Each axis of a surveying instrument has a motor unit built on this plate, inside the housing; 3,000 a year. From the motor's axis and mounting face, in mm: the motor (pilot 22 × 2, shaft 5, M3 on a 31 square) drives a gear below, which must mesh with one at (0, 49) and takes up to 30 N at its teeth. Under the plate a lever, 4.3 thick with a 12 bore, swings ±2.3° about the motor's axis; it carries a 12 solenoid up through the plate at x −27.5 and a 3 mm spring that pushes along y against a stop at (22.3, 14.5, −5.8), and a 3 mm peg moves it at x 38 by ±1.5 along y, from a bracket with M2.5 screws at (27, 12.5) and (49, 12.5). A 12.5 tube or a slip ring with three M2 screws at radius 9 sits at (0, 49), and posts at −4 take M3 screws at (−26, −14.5), (25, −12.5), (−49.5, 46), the last two with 5 mm hollow dowels standing 2 proud.

Gear mesh and lever both depend on where the holes lie, so the plate is milled from 6061-T6 and the critical features of each side are cut together. The motor's pilot is on top, though, and the pivot and the dowels' holes are underneath, so for the second side the plate sits on a spigot in the pilot and a pin in the 12.5 mm bore.

The plate is 4 mm thick. Under it stands a hollow pivot, 11.96 mm across and 4.2 mm long, round the motor's shaft. The lever therefore swings about the same axis as the gear it will grip, and turns it without sliding. A small lug beside the pivot takes the spring's end in a 3.2 mm hole.

One dowel sits in a reamed hole and sets the position. The other sits in a slot that points at the first, with 0.6 mm of play along it and 0.02 mm across, so it only stops rotation and small errors of spacing don't jam it.

The solenoid swings 1.1 mm each way at its radius, so its hole is 14.5 mm. The peg's slot is 3.06 mm wide, and its ends are the end stops of the travel. The motor's screws go in from below and are countersunk.

The part in FreeCAD (millimetres):

```python
"""Drive plate."""

import math
import FreeCAD as App
import Part
from FreeCAD import Vector

MODULE = 0.5
WHEEL_TEETH = 176
PINION_TEETH = 20
CENTRES = MODULE * (WHEEL_TEETH + PINION_TEETH) / 2
MOUNT_D = 12.5
SLOT_PLAY = (0.6, 0.02)
SLOT_LEAD = 0.3
PLATE_T = 4
PLATE = [(-36.5, -21), (30, -21), (44, -6), (54, 7), (54, 21), (20, 42), (18, 58), (0, 63.5), (-55, 52), (-55, 40), (-36.5, 14)]
PLATE_POSTS, DOWEL_D, DOWEL_L = [(-26, -14.5), (25, -12.5), (-49.5, 46)], 5, 4  # hollow dowels in the second and third post set the gears' centres
MOTOR_PITCH = 31
MOTOR_PILOT = 22
MOTOR_SHAFT = 5
MOTOR_SCREWS = [(x * MOTOR_PITCH / 2, y * MOTOR_PITCH / 2) for x in (-1, 1) for y in (-1, 1)]
PIVOT_D = 12
LEVER_R = 38
LEVER_Z = (-8.35, -4.05)
FINE_TRAVEL = 1.5
SOLENOID_X = -27.5
SOLENOID_D = 12
LEVER_SPRING, LEVER_SPRING_AT = (3, 0.35, 11), (22.3, 3.5, -5.8)  # holds the lever against the peg that moves it, with 1.5 N
SLIP_SCREW_R, SLIP_SCREW_ANGLES = 9, (90, 210, 330)
BRACKET_HOLES = [(-11, -7.5), (11, -7.5)]
NUT_REACH = 20
PEG_D = 3
X = Vector(1, 0, 0)
Y = Vector(0, 1, 0)
Z = Vector(0, 0, 1)


def polar(r, angle):
    return (r * math.cos(math.radians(angle)), r * math.sin(math.radians(angle)))


def rect(u0, u1, v0, v1):
    return [(u0, v0), (u1, v0), (u1, v1), (u0, v1)]


def face(points):
    return Part.Face(Part.makePolygon(points + points[:1]))


def prism(points, start, end, radius):
    """An upright prism with rounded corners."""
    solid = face([Vector(u, v, start) for u, v in points]).extrude(Z * (end - start))
    return solid.makeFillet(radius, [e for e in solid.Edges if e.BoundBox.ZLength > 0.01])


def spun(profile, at=Vector(0, 0, 0), way=Z):
    """A body of revolution from (radius, height) points."""
    solid = face([Vector(r, 0, h) for r, h in profile]).revolve(Vector(0, 0, 0), Z, 360)
    return solid.transformed(App.Placement(at, App.Rotation(Z, way)).toMatrix())


def slot(profile, travel):
    """A slot along X with round ends, from a half section of (radius, height) points."""
    section = face([Vector(travel / 2, -r, h) for r, h in profile])
    end = section.revolve(Vector(travel / 2, 0, 0), Z, 180)
    side = section.extrude(X * -travel)
    others = [s.rotated(Vector(0, 0, 0), Z, 180) for s in (end, side)]
    return end.multiFuse([side] + others).removeSplitter()


def hole(kind, at, way, d, depth, through=False, sink=0):
    """A machined hole: drill, tap, ream or flat (a counterbore), from at along way."""
    r, mouth = d / 2, max(sink, d) / 2
    side = [(mouth, -0.6), (mouth, 0), (r, mouth - r)] if sink else [(r, -0.6)]
    side.append((r, depth))
    if through or kind == "flat":
        return spun([(0, -0.6), *side, (0, depth)], at, way)
    if kind == "ream":
        side += [(r - 0.1, depth), (r - 0.1, depth + 0.6)]
    core, drilled = side[-1]
    return spun([(0, -0.6), *side, (0, drilled + core * math.tan(math.radians(20)))], at, way)


def dowel_slot(size, depth):
    """A blind slot with round ends and a lead-in."""
    length, width = size
    r = width / 2
    return slot([(0, -SLOT_LEAD), (r + 2 * SLOT_LEAD, -SLOT_LEAD), (r, SLOT_LEAD), (r, depth), (0, depth)], length - width)


SLIP_SCREWS = [(u, CENTRES + v) for u, v in (polar(SLIP_SCREW_R, a) for a in SLIP_SCREW_ANGLES)]
BRACKET_SCREWS = [(LEVER_R + u, NUT_REACH + v) for u, v in BRACKET_HOLES]
PIVOT_Z = LEVER_Z[0] + 0.15
PLATE_SLOT, PLATE_SLOT_DEPTH = [DOWEL_D + play for play in SLOT_PLAY], DOWEL_L / 2 + 0.2
PLATE_SLOT_AT = App.Placement(Vector(*PLATE_POSTS[2], -PLATE_T), App.Rotation(X, Vector(*PLATE_POSTS[2], 0) - Vector(*PLATE_POSTS[1], 0)))
PLATE_HOLES = [
    hole("flat", Vector(0, 0, 0), -Z, MOTOR_PILOT + 0.05, 2.2),
    hole("drill", Vector(0, 0, 0), -Z, MOTOR_SHAFT + 1, -PIVOT_Z, True),
    hole("drill", Vector(SOLENOID_X, 0, 0), -Z, SOLENOID_D + 2.5, PLATE_T, True),
    hole("ream", Vector(*PLATE_POSTS[1], -PLATE_T), Z, DOWEL_D, PLATE_SLOT_DEPTH, False, DOWEL_D + 0.5),
    hole("ream", Vector(0, CENTRES, 0), -Z, MOUNT_D, PLATE_T, True, MOUNT_D + 0.6),
    *[hole("drill", Vector(u, v, 0), -Z, 3.4, PLATE_T, True) for u, v in PLATE_POSTS],
    *[hole("tap", Vector(u, v, 0), -Z, 2.5, PLATE_T, True) for u, v in BRACKET_SCREWS],
    *[hole("tap", Vector(u, v, 0), -Z, 2, PLATE_T, True) for u, v in SLIP_SCREWS],
    *[hole("drill", Vector(u, v, -PLATE_T), Z, 3.2, PLATE_T, True, 6.75) for u, v in MOTOR_SCREWS]]
LEVER_SPRING_END = Vector(*LEVER_SPRING_AT) + Y * LEVER_SPRING[2]
SPRING_LUG = rect(LEVER_SPRING_END.x - 2.7, LEVER_SPRING_END.x + 2.7, LEVER_SPRING_END.y - 2, LEVER_SPRING_END.y + 2.5)
SPRING_LUG_HOLE = hole("drill", LEVER_SPRING_END - Y * 2, Y, LEVER_SPRING[0] + 0.2, 2)

r = PIVOT_D / 2 - 0.02
plate = prism(PLATE, -PLATE_T, 0, 4)
plate = plate.fuse(spun([(0, -1), (0, PIVOT_Z), (r - 0.3, PIVOT_Z), (r, PIVOT_Z + 0.3), (r, -1)])).removeSplitter()

peg_r = PEG_D / 2 + 0.03
peg_slot = slot([(0, -PLATE_T - 1), (peg_r, -PLATE_T - 1), (peg_r, 1), (0, 1)], 2 * FINE_TRAVEL)
plate = plate.cut(peg_slot.transformed(App.Placement(Vector(LEVER_R, 0, 0), App.Rotation(Z, 90)).toMatrix()))
plate = plate.cut(dowel_slot(PLATE_SLOT, PLATE_SLOT_DEPTH).transformed(PLATE_SLOT_AT.toMatrix()))
for tool in PLATE_HOLES:
    plate = plate.cut(tool)

plate = plate.fuse(prism(SPRING_LUG, PIVOT_Z, -PLATE_T, 0.5)).removeSplitter()
plate = plate.cut(SPRING_LUG_HOLE)

result = plate.removeSplitter()
Part.show(result)
```
